Design the arm that carries the left rear motor of a folding drone; 300,000 a year.

Datum: a point on the fold axis. x runs toward the motor, z up. The fold axis lies in the xy plane, and its outward end points -66.5° from x.

- A steel sleeve, 9.6 mm across, lies on that axis from 8.5 mm inboard to 2.7 mm outboard of the datum. The hinge pin's end and its clip, 7.3 mm across, stand out of it to 4.2 mm outboard. Two opposite keys, 2.5° off upright with the upper one leaning toward the motor, 3.6 mm wide and 12.6 mm across, run from -3.5 to 1.5. M1.6 holes through them lie at -0.8.
- The hull's face is at -6.8. The arm folds 175°.
- The motor seats at (118, -2.8, 5): 22.6 mm across, three M2 screws on a 13 mm circle, one of them toward +x, shaft end 1.6 mm below the seat. Its leads come down 7.5 mm from its axis on the hinge's side, where the base's rim, 3 mm high, is cut back 1.2 mm over 150°. It lifts with 6.5 N.
- Three 0.9 mm and two 0.5 mm wires run from the motor's end to the hinge, and wind round it as the arm opens.
- Below the motor a lamp, 5 x 4.6 mm, faces outward, and a foot fits on from below at z -6.3. Its two clips, 3.6 mm wide, lie on the ±y sides and catch at z -0.3.

Thrust gives 6.5 N x 118 mm = 0.77 N m at the root, so the arm must be stiff and light. PA6-GF30 suits that, and moulding with slides forms the tilted barrel in the same shot.

The beam is about 11 x 12 mm at mid-length. Its wire channel, 6.1 to 6.5 mm wide at its mouth, opens downward, so wires are laid in rather than threaded. A rebate takes a cover that closes the section, and above it the side walls are mostly over 2 mm thick, but only about 1.8 mm along its edge near the motor.

At the root a barrel 16 mm across holds the sleeve. Keyways take the torque, and two counterbored cross screws only keep the sleeve in. Round the sleeve, at the barrel's face, a ring-shaped space 13.5 mm across lets the wires wind.

The motor sits on a 1.6 mm floor over a hollow pod 23 mm across. The floor has a 7 mm hole for the shaft's end and a slot for the leads, and the pod has a notch for the lamp.

The part in build123d (millimetres):

```python
"""Left rear arm."""

import functools
import math
from build123d import *

WALL, DRAFT, GAP = 1.2, 1, 0.1
CANT = 8
REAR_HINGE, REAR_AXIS, REAR_SWEEP, REAR_FOLD, REAR_KNEE = (31.5, 70, 53.5), -24.5, 42, 175, 6.5
REAR_MOTOR = (118, -2.8, 5)
REAR_BEAM = [(-1.5, -2.5, 4, -4, 4.5), (2, -5, 6, -5.6, 6), (7, -5.7, 7, -6, 6.3), (13, -5.8, 5.8, -6.1, 6.3), (45, -5.7, 5.6, -6.6, 5.3), (92, -5.5, 5.2, -7.3, 3.5), (101, -6.6, 5.4, -7.4, 3.4), (107, -9, 6, -7.5, 3.8), (114, -12.4, 6.8, -7.5, 4.3)]
REAR_COVER = (6.2, 101)
BARREL_D = 16
POD_D = 23
POD_BORE = 20.2
POD_LOW = -6.3
POD_FLOOR = 1.6
LENS_W = 5
LENS_H = 4.6
CLIP_W = 3.6
CLIP_R = 9.95
CLIP_H = 6
BARB = 0.5
SEAT_PLAY = 0.04
SLEEVE_D = 9.6
SLEEVE_TO = 12.5
KEY_W, KEY_R, KEY_Z, CROSS_SCREW_AT = 3.6, 6.3, (6.3, 11.3), 9
DOG_R = 3.95
REAR_FLANGE_AT = -3.3
BASE_H = 3
MOTOR_PCD = 13


def sin(degrees):
    return math.sin(math.radians(degrees))


def tan(degrees):
    return math.tan(math.radians(degrees))


def box(x0, x1, y0, y1, z0, z1):
    return Solid.make_box(x1 - x0, y1 - y0, z1 - z0, Plane((x0, y0, z0)))


def layer(z0, z1, reach=300):
    return box(-reach, reach, -reach, reach, z0, z1)


def peg(x, y, z0, z1, d, taper=0):
    """A round pin, d across at z0, that narrows toward z1."""
    on, h = Plane((x, y, z0), x_dir=(1, 0, 0), z_dir=(0, 0, z1 - z0)), abs(z1 - z0)
    return Solid.make_cone(d / 2, d / 2 - h * tan(taper), h, on) if taper else Solid.make_cylinder(d / 2, h, on)


def turned(profile, start=0, arc=360):
    """The profile (radius, z, corner radius) revolved about z."""
    return Solid.revolve(Face(outline(profile)).rotate(Axis.X, 90), arc, Axis.Z).rotate(Axis.Z, start)


def mitres(points, closed=True):
    """For each corner of a polygon, the step that moves both its sides inward by 1."""
    turn = math.copysign(1, sum(a.X * b.Y - b.X * a.Y for a, b in zip(points, points[1:] + points[:1])))
    inward = [Vector(a.Y - b.Y, b.X - a.X).normalized() * turn for a, b in zip(points, points[1:] + points[:1])]
    pairs = list(zip(inward[-1:] + inward, inward))
    if not closed:
        pairs[0], pairs[-1] = (inward[0],) * 2, (inward[-2],) * 2
    return [(a + b) / (1 + a.dot(b)) for a, b in pairs]


def outline(corners, z=0, inset=0):
    """A closed wire through corners (x, y, radius), moved inward by inset."""
    points = [Vector(c[0], c[1], z) for c in corners]
    points = [p + step * inset for p, step in zip(points, mitres(points))]
    ends = []
    for c, before, p, after in zip(corners, points[-1:] + points, points, points[1:] + points[:1]):
        u, v = (before - p).normalized(), (after - p).normalized()
        half, middle = u.get_angle(v) / 2, (u + v).normalized()
        r = max(c[2] - inset * math.copysign(1, middle.dot(mitres(points)[len(ends)])), 0.3) if len(c) > 2 and c[2] else 0
        r = min(r, 0.49 * tan(half) * min((before - p).length, (after - p).length))
        ends.append((p + u * r / tan(half), p + middle * (r / sin(half) - r), p + v * r / tan(half), r))
    edges = []
    for (a, m, b, r), following in zip(ends, ends[1:] + ends[:1]):
        edges += ([Edge.make_three_point_arc(a, m, b)] if r else []) + [Edge.make_line(b, following[0])]
    return Wire(edges)


def prism(corners, z0, z1, taper=0, inset=0):
    """The outline at z0 drawn to z1, narrowing by the draft angle taper."""
    if not taper:
        return Solid.extrude(Face(outline(corners, z0, inset)), (0, 0, z1 - z0))
    return Solid.make_loft([outline(corners, z0, inset), outline(corners, z1, inset + abs(z1 - z0) * tan(taper))], ruled=True)


def oblong(x0, x1, y0, y1, r=0):
    return [(x0, y0, r), (x1, y0, r), (x1, y1, r), (x0, y1, r)]


def centred(x, y, w, h, r=0):
    return oblong(x - w / 2, x + w / 2, y - h / 2, y + h / 2, r)


def around(shape, count, start=0):
    return [shape.rotate(Axis.Z, start + 360 * k / count) for k in range(count)]


def even(rows, count):
    """Rows at even steps, on curves that pass through the given ones without overshooting."""
    steps = [math.hypot(b[0] - a[0], max(abs(v - u) for u, v in zip(a[1:], b[1:]))) for a, b in zip(rows, rows[1:])]
    rates = [[(v - u) / h for u, v in zip(a, b)] for a, b, h in zip(rows, rows[1:], steps)]
    slopes = [rates[0], *([2 * p * q / (p + q) if p * q > 0 else 0 for p, q in zip(a, b)] for a, b in zip(rates, rates[1:])), rates[-1]]
    out = []
    for i in range(count):
        s, k = i * sum(steps) / (count - 1), 0
        while k < len(steps) - 1 and s > steps[k]:
            s, k = s - steps[k], k + 1
        t, h = s / steps[k], steps[k]
        out.append([(1 + 2 * t) * (1 - t) ** 2 * a + t * (1 - t) ** 2 * h * p + t * t * (3 - 2 * t) * b + t * t * (t - 1) * h * q for a, b, p, q in zip(rows[k], rows[k + 1], slopes[k], slopes[k + 1])])
    return out


def flowing(points, blends):
    """One smooth curve inside a polygon from its first corner to its last; a corner is blended over so many mm, or fully if None."""
    poles = [points[0]]
    for before, p, after, blend in zip(points, points[1:], points[2:], blends[1:]):
        near = [p + (q - p) * min(2 * blend / (q - p).length, 0.46) for q in (before, after)] if blend else []
        poles += near[:1] + [p] + near[1:]
    poles.append(points[-1])
    return Edge.make_bspline(poles, [0, 0, *range(len(poles) - 1), len(poles) - 2, len(poles) - 2], 2)


def skin(rows, section, axes, count, wall=0.0, ends=(1, 1), halves=False):
    """A smooth solid through rows. section(row) gives corners (u, v, blend); axes names the row's axis, then u and v.
    wall moves the skin inward; an end marked -1 runs past the outer one. halves: the section is two curves that meet at a parting."""
    rows = even(rows, count)
    corners = [section(*row) for row in rows]
    points = [[Vector(c[0], c[1]) for c in ring_] for ring_ in corners]
    wires = []
    for k, row in enumerate(rows):
        a, b = max(k - 1, 0), min(k + 1, count - 1)
        steps = mitres(points[k], halves)
        slopes = [-(q - p).dot(step.normalized()) / (rows[b][0] - rows[a][0]) for p, q, step in zip(points[a], points[b], steps)]
        mean = sum(slopes) / len(slopes)
        shift = wall * mean / math.hypot(1, mean)
        if k in (0, count - 1):
            shift = wall * math.copysign(1, rows[1][0] - rows[0][0]) * (ends[0] if k == 0 else -ends[1])
        moved = [p + step * (wall * math.hypot(1, m) - m * shift) for p, step, m in zip(points[k], steps, slopes)]
        moved = [Vector(*[(row[0] + shift, p.X, p.Y)[axes.index(name)] for name in "xyz"]) for p in moved]
        blends = [c[2] and max(c[2] - 0.3 * wall, 0.3) for c in corners[k]]
        half = len(moved) // 2
        wires.append(Wire([flowing(moved[:half + 1], blends), flowing(moved[half:] + moved[:1], blends[half:])] if halves else [flowing(moved, blends), Edge.make_line(moved[-1], moved[0])]))
    return Solid.make_loft(wires)


ALONG_X = Location(Plane.YZ)
REAR_LEVEL = Pos(*REAR_HINGE) * Rot(0, CANT, 0) * Rot(0, 0, REAR_AXIS)
REAR_ARM = REAR_LEVEL * Pos(REAR_KNEE, 0, 0) * Rot(0, 0, REAR_SWEEP - REAR_AXIS)
REAR_FACE = REAR_LEVEL * ALONG_X
REAR_PIN = REAR_FACE * Pos(0, 0, REAR_FLANGE_AT)
REAR_SLEEVE = REAR_PIN * Rot(0, 0, REAR_FOLD / 2)


@functools.cache
def rear_beam():
    def section(x, front, rear, low, top):
        return [(front, 0, None), (front + 0.25, top - 1.6, 1), (front + 2.2, top, 1), (rear - 2.2, top, 1), (rear - 0.25, top - 1.6, 1),
                (rear, 0, None), (rear - 0.3, low + 1.4, 0.8), (rear - 1.5, low, 0.6), (front + 1.5, low, 0.6), (front + 0.3, low + 1.4, 0.8)]
    return skin(REAR_BEAM, section, "xyz", 22, halves=True)


def pod(motor, parting):
    """The cup under a motor, with the collar that clocks the motor's base."""
    r, seat = POD_D / 2, motor[2]
    cup = turned([(0, POD_LOW), (r - 0.1, POD_LOW), (r, parting), (r - 0.15, seat), (0, seat)])
    collar = turned([(r - 1.3, seat - 0.2), (r - 0.15, seat - 0.2), (r - 0.25, seat + BASE_H), (r - 1.2, seat + BASE_H)], 106, 148)
    return [Pos(*motor[:2]) * shape for shape in (cup, collar)]


def motor_room(motor):
    return Pos(*motor) * peg(0, 0, 0, 6, POD_D - 2.5, -2)


def pod_room(motor, bearing):
    """The pod's hollow, its holes for screws, shaft end and wires, and the lamp's notch."""
    at, seat = Pos(*motor[:2]), motor[2]
    holes = [peg(0, 0, POD_LOW - 3, seat - POD_FLOOR, POD_BORE + 0.1, DRAFT), peg(0, 0, seat - 2, seat + 1, 7), prism(centred(-7, 0, 2.8, 5, 1), seat - 2, seat + 1),
             *around(peg(MOTOR_PCD / 2, 0, seat - 2, seat + 1, 2.3), 3), Rot(0, 0, bearing) * prism(centred(11, 0, 5, LENS_W + 0.2), POD_LOW + LENS_H + 0.05, POD_LOW - 3, -DRAFT)]
    return [at * hole for hole in holes]


def sleeve_seat(play=SEAT_PLAY, draft=0):
    """The bore for a hinge sleeve, and room for the clip behind it."""
    return [peg(0, 0, 0, SLEEVE_TO, SLEEVE_D + play, draft), peg(0, 0, SLEEVE_TO - 1, SLEEVE_TO + 1.7, 2 * DOG_R, 2)]


REAR_COVER_AT = Pos(REAR_COVER[0], 0, REAR_BEAM[2][3] + WALL) * Rot(0, 0.85, 0)


def rear_cover_room(inset=0.0):
    """The rebate in the rear arm's underside."""
    return REAR_COVER_AT * prism([(0, -3.9, 1.5), (REAR_COVER[1] - REAR_COVER[0], -3.8), (REAR_COVER[1] - REAR_COVER[0], 3.6), (0, 3.9, 1.5)], 0, -4, inset=inset)


def cross_screws():
    return [REAR_SLEEVE * Rot(0, 0, turn) * Pos(KEY_R + 0.85, 0, CROSS_SCREW_AT) * Rot(0, 90, 0) for turn in (0, 180)]


def rear_channel():
    return Solid.make_loft([ALONG_X * outline([(-w - 0.1, -10), (w - 0.1, -10), (w - 0.5, top, 1.5), (0.3 - w, top, 1.5)], x) for x, w, top in ((6.6, 3.2, 3.6), (14, 3.4, 4.9), (92, 3.2, 2.1), (101, 3.2, 2), (112, 4.2, 2.2))], ruled=True)


def rear_barrel_room():
    """The sleeve's seat, the ring in which the wires lie round it, and their way into the beam."""
    face, sleeve = REAR_ARM.inverse() * REAR_FACE, REAR_ARM.inverse() * REAR_SLEEVE
    keyways = prism(centred(0, 0, 2 * KEY_R + 2 * GAP, KEY_W + SEAT_PLAY, 0.4), 0, KEY_Z[1] + GAP)
    return [*[sleeve * cut for cut in (*sleeve_seat(), keyways)], face * peg(0, 0, -1, KEY_Z[0] + REAR_FLANGE_AT - 0.1, 2 * KEY_R + 0.9, DRAFT), face * prism(oblong(3, 8.9, -2.6, 2.6, 1), -1, 9.5, DRAFT)]


def root_hollow():
    """The pocket under a rear arm's root, beside the cross screw."""
    level = REAR_ARM.inverse() * REAR_LEVEL
    return level * (prism([(1, 4.2, 0.5), (4.8, 5.8, 0.5), (4.8, 8.6, 0.6), (2, 9.3, 0.6), (1, 7.4, 0.6)], -3.5, -9, -2) - ALONG_X * peg(0, 0, 0, 8, BARREL_D - 0.7))


def clip_slots():
    """Cored from the motor's seat down to the ledges on which the foot's clips catch."""
    slot = prism(oblong(-CLIP_W / 2 - 0.3, CLIP_W / 2 + 0.3, CLIP_R - 1, CLIP_R + BARB + GAP), POD_LOW + CLIP_H - 0.05, REAR_MOTOR[2] + 1, -0.5)
    return [Pos(*REAR_MOTOR[:2]) * side for side in around(slot, 2)]


r, face = BARREL_D / 2, REAR_ARM.inverse() * REAR_FACE
with BuildPart() as arm:
    add([rear_beam() & face * layer(0.6, 200), *pod(REAR_MOTOR, 0)])
    add([face * turned([(0, 0), (r, 0, 0.4), (r, 8.2, 4), (4.5, 12.6, 3), (0, 12.6)]), face * prism([(3, -6.2), (10.4, -3.8, 2.5), (10.4, 3.8, 2.5), (3, 6.2)], 0, 5)])
    add([box(REAR_COVER[1], 150, -20, 20, -12, POD_LOW), motor_room(REAR_MOTOR), rear_cover_room()], mode=Mode.SUBTRACT)
    add([rear_channel(), root_hollow(), *pod_room(REAR_MOTOR, 0), *clip_slots()], mode=Mode.SUBTRACT)
    add(rear_barrel_room(), mode=Mode.SUBTRACT)
    add([REAR_ARM.inverse() * place * turned([(0, -1.5), (0.9, -1.5), (1, 0), (1.75, 0), (2, 3), (0, 3)]) for place in cross_screws()], mode=Mode.SUBTRACT)

result = arm.part
```
